- Houses the drive bearing of a vacuum capacitor and can hang it from a panel.
- Datum: the end cap's outer face, where the neck is soldered.
- An 11.95 mm spigot, bored 10 mm, stands 3 mm out of the cap.
- A 9.6 mm flange travels inside, up to 6.3 mm.
- Thrust bearing 5 x 10 x 4 mm from 10 to 14 mm.
- The shaft's 4.97 mm journal reaches in to 7.3 mm; side load there 119 N.
- A screwed bush closes the outer end at 20.2 mm: M11 x 0.5 up to 4.45 mm deep, with an 11.47 mm pilot 1.2 mm long.
- Panel: 14.4 mm hole, up to 5 mm thick, held by a 9/16-32 ring nut 6.5 mm high.
- Thrust 450 N either way. The inside must breathe.
- 3,000 a year.

Journal, bearing seat and bush pilot must share one axis, so I turn them in one chucking from free-cutting brass, which also solders and plates well.

From the cap outwards, a 12 mm socket fits the spigot. A 10 mm bore 7 mm deep clears the travelling flange. Then comes a 5 mm journal bore 3 mm long. The shaft's journal bears on 2.5 mm of it, so 119 N makes about 10 MPa. The bearing sits in a 10 mm recess 1.5 mm deep, and the mouth is threaded and piloted for the bush.

Outside, a 15 mm barrel ends 9 mm up in a shoulder for the panel. The 9/16-32 thread beyond it passes the 14.4 mm hole, and its 11.2 mm takes a 5 mm panel and nearly all of the nut. The shoulder bears on only 0.3 mm all round, so the hole can't be countersunk. A foot of 16.5 mm widens the soldered face, and one 1.5 mm hole is the vent.

CAD program (CadQuery, mm):

```python
"""Neck."""

import cadquery as cq

EDGE, LEAD_IN = 0.3, 0.2
CERAMIC_L = 35
FIXED_CAP_H = 11.8
SHAFT_CAP_H = 17.5
FOIL_T = 0.1
CERAMIC_Z = FIXED_CAP_H + FOIL_T
SHAFT_CAP_Z = CERAMIC_Z + CERAMIC_L + FOIL_T
NECK_Z = SHAFT_CAP_Z + SHAFT_CAP_H
VENT_D = 1.5
NECK_VENT_H = 5
GUIDE_SPIGOT_D = 12
PITCH = 0.5
NECK_D, NECK_L, NECK_PLAIN_L, FOOT_D, FOOT_H = 15, 20.2, 9, 16.5, 1.1
THREAD_D = 14.29
THREAD_CHAMFER = 0.5
NECK_BORE, NECK_BORE_H, NECK_SOCKET_H = 10, 7, 3.5
BEARING_BORE = 5
BEARING_D = 10
BEARING_Z = 74.5
BEARING_SEAT_H = 1.5
BUSH_D = 11
BUSH_PILOT_D = 11.5
MOUTH_DEPTH, MOUTH_TAP_DEPTH = 2.2, 6

seat, core = BEARING_Z - NECK_Z, BUSH_D - PITCH
seat_top = seat + BEARING_SEAT_H
cone_h = (core - BEARING_D) / 2

# foot and plain neck, with the step between them rounded
neck = (
    cq.Workplane("XY")
    .circle(FOOT_D / 2).extrude(FOOT_H)
    .faces(">Z").workplane().circle(NECK_D / 2).extrude(NECK_PLAIN_L - FOOT_H)
    .faces("|Z").faces(">Z[1]").edges().fillet(EDGE)
)

# threaded end
neck = (
    neck.faces(">Z").workplane().circle(THREAD_D / 2).extrude(NECK_L - NECK_PLAIN_L)
    .faces(">Z").edges().chamfer(THREAD_CHAMFER)
)

# bores from below and from above
neck = (
    neck.faces("<Z").workplane()
    .cboreHole(NECK_BORE, GUIDE_SPIGOT_D, NECK_SOCKET_H, NECK_BORE_H)
    .faces(">Z").workplane()
    .cboreHole(BEARING_BORE, core, NECK_L - seat_top)
    .faces(">Z").workplane()
    .cboreHole(BUSH_D, BUSH_PILOT_D, MOUTH_DEPTH, MOUTH_TAP_DEPTH)
)

# bearing seat and the cone that leads into it
neck = (
    neck.cut(cq.Workplane("XY", origin=(0, 0, seat)).circle(BEARING_D / 2).extrude(BEARING_SEAT_H))
    .cut(cq.Workplane(obj=cq.Solid.makeCone(
        BEARING_D / 2, core / 2, cone_h, pnt=cq.Vector(0, 0, seat_top - cone_h))))
    .faces(">Z").edges(cq.selectors.RadiusNthSelector(0)).chamfer(LEAD_IN)
)

# vent, through the +Y wall only
vent = cq.Workplane("XZ", origin=(0, 0, NECK_VENT_H)).circle(VENT_D / 2).extrude(-NECK_D)

result = neck.cut(vent)
```
